The job: push room air up through a mesh at a laptop, quietly, at about 900 rpm, turning anticlockwise seen from above. Datum: fan axis, tray floor z = 0; mm.

- Shaft: Ø2.985, top at z 19, its last 3.5 knurled to Ø3.1.
- Steel magnet cup, glued in from below: Ø34, z 7.4 to 18.4, upper corner R2.4. It drives the fan with up to 11 mN·m.
- A fixed tube round the shaft, Ø9.4, ends at z 14.6; outside r 5, fixed parts reach z 16.6.
- Below the blades: screw bosses to z 5.5 and lead hooks to z 4.2.
- Above: mesh at z 26.2; keep 6 clear.
- Around: props from r 73.
- Lights under the fan must shine through it.
- 100,000 a year.

Light has to pass, so the material is clear polycarbonate, moulded over the knurled shaft; the joint needs no glue.

The fan is 130 mm across, 8 mm inside the props, because a large fan can turn slowly. Eleven sickle-shaped blades, 2 mm thick along the axis but, being sloped, only 1.1 mm (at the hub's trailing edge) to 1.9 mm square to their faces, rise 9 mm from their leading edge and sweep forward to a point. Each covers 24° at the hub and 19° at the tip. The pitch is 32.7°, so no blade lies over another and the mould opens straight along the axis. Under each blade the hub's wall is drafted the other way, for the core that rises there.

The blades start at z 8.2, 2.7 mm above the screw bosses. The hub is 38 mm across and ends at z 20, which leaves 6.2 mm to the mesh. A boss inside it reaches down to z 15.3, 0.7 mm above the fixed tube, and holds 3.7 mm of shaft.

The model, in CadQuery:

```python
"""Impeller."""

import cadquery as cq
from math import cos, degrees, radians, sin

FAN_D = 130
HUB_D = 38
BLADES = 11
LEADING, TRAILING, BLADE_CORNER = (31, 49), (7, 30), 3  # the angle of each edge at the hub and at the tip
BLADE_Z, BLADE_RISE, BLADE_T = 8.2, 9, 2
HUB_Z, HUB_TOP, HUB_BOSS = (7.4, 20), 1.6, (6.4, 15.3)
BASE_T = 1.5
THRUST_T = 0.5
BEARING_BORE = 3
SHAFT_PLAY, SHAFT_L, TIP_R, GROOVE_D, GROOVE_Z = 0.015, 17, 1.3, 2.2, (1.6, 3.6)
KNURL_D, KNURL_L = 3.1, 3.5
SHELL_D = 34
SHELL_R = 2.4
GLUE = 0.12
SHAFT_D, SHAFT_Z = BEARING_BORE - SHAFT_PLAY, BASE_T + THRUST_T


def polar(r, angle):
    return r * cos(radians(angle)), r * sin(radians(angle))


def rounded(corners):
    """A sketch from rows of (u, v, corner radius)."""
    points = [corner[:2] for corner in corners]
    outline = cq.Sketch().polygon(points + points[:1])
    for u, v, r in corners:
        if r:
            outline = outline.reset().vertices(cq.selectors.NearestToPointSelector((u, v, 0))).fillet(r)
    return outline.reset()


def turned(corners):
    """A solid of revolution about z from rows of (r, z, corner radius)."""
    return cq.Workplane("XZ").placeSketch(rounded(corners)).revolve(360, (0, 0, 0), (0, 1, 0))


def make_shaft():
    """From its domed tip; the far end is knurled."""
    shaft = turned([(0, 0, 0), (SHAFT_D / 2, 0, TIP_R), (SHAFT_D / 2, SHAFT_L, 0), (0, SHAFT_L, 0)])
    knurl = cq.Workplane(origin=(0, 0, SHAFT_L - KNURL_L)).circle(KNURL_D / 2).extrude(KNURL_L)
    groove = (
        cq.Workplane(origin=(0, 0, GROOVE_Z[0]))
        .circle(SHAFT_D)
        .circle(GROOVE_D / 2)
        .extrude(GROOVE_Z[1] - GROOVE_Z[0])
    )
    return shaft.union(knurl).cut(groove)


def blade_face(margin=0, lift=0):
    """A sickle blade's cambered underside; it rises from the leading edge, which sweeps anticlockwise to a point."""
    rows, root = [], HUB_D / 2 - 1
    for i in range(9):
        row = []
        for j in range(9):
            tip = FAN_D / 2 - BLADE_CORNER * (j / 8) ** 6 + margin
            r = root + (tip - root) * i / 8
            sweep = ((r - root) / (FAN_D / 2 - root)) ** 2
            front, back = (first + (last - first) * sweep for first, last in (LEADING, TRAILING))
            u = j / 8 + (j / 4 - 1) * degrees(margin / r) / (front - back)
            height = BLADE_Z + lift + BLADE_RISE * (0.75 * u + 0.25 * u * u)
            row.append(cq.Vector(*polar(r, front + (back - front) * u), height))
        rows.append(row)
    return cq.Face.makeSplineApprox(rows)


def under_blade():
    """The room under a blade, which the mould's core fills."""
    return cq.Solid.extrudeLinear(blade_face(margin=0.3, lift=BLADE_T / 2), cq.Vector(0, 0, -HUB_Z[1]))


r, bore, ceiling = HUB_D / 2, (SHELL_D + GLUE) / 2, HUB_Z[1] - HUB_TOP
hub = turned([(0, HUB_BOSS[1], 0), (HUB_BOSS[0] / 2, HUB_BOSS[1], 0), (HUB_BOSS[0] / 2 + 0.1, ceiling, 0.5),
              (bore - 0.03, ceiling, SHELL_R - 0.1), (bore + 0.15, HUB_Z[0], 0),
              (r, HUB_Z[0], 0), (r - 0.18, HUB_Z[1], 0.5), (0, HUB_Z[1], 0)])
# the hub is moulded over the shaft's knurled end
hub = hub.cut(make_shaft().translate((0, 0, SHAFT_Z)))

# under each blade the hub's wall is drafted the other way, for the core
room = under_blade().cut(cq.Solid.makeCone(r - 0.45, r - 0.23, HUB_Z[1]))
blade = cq.Solid.extrudeLinear(blade_face(), cq.Vector(0, 0, BLADE_T))
places = cq.Workplane().polarArray(0, 0, 360, BLADES)

result = (
    hub
    .cut(places.eachpoint(lambda place: room.moved(place)))
    .union(places.eachpoint(lambda place: blade.moved(place)))
)
```
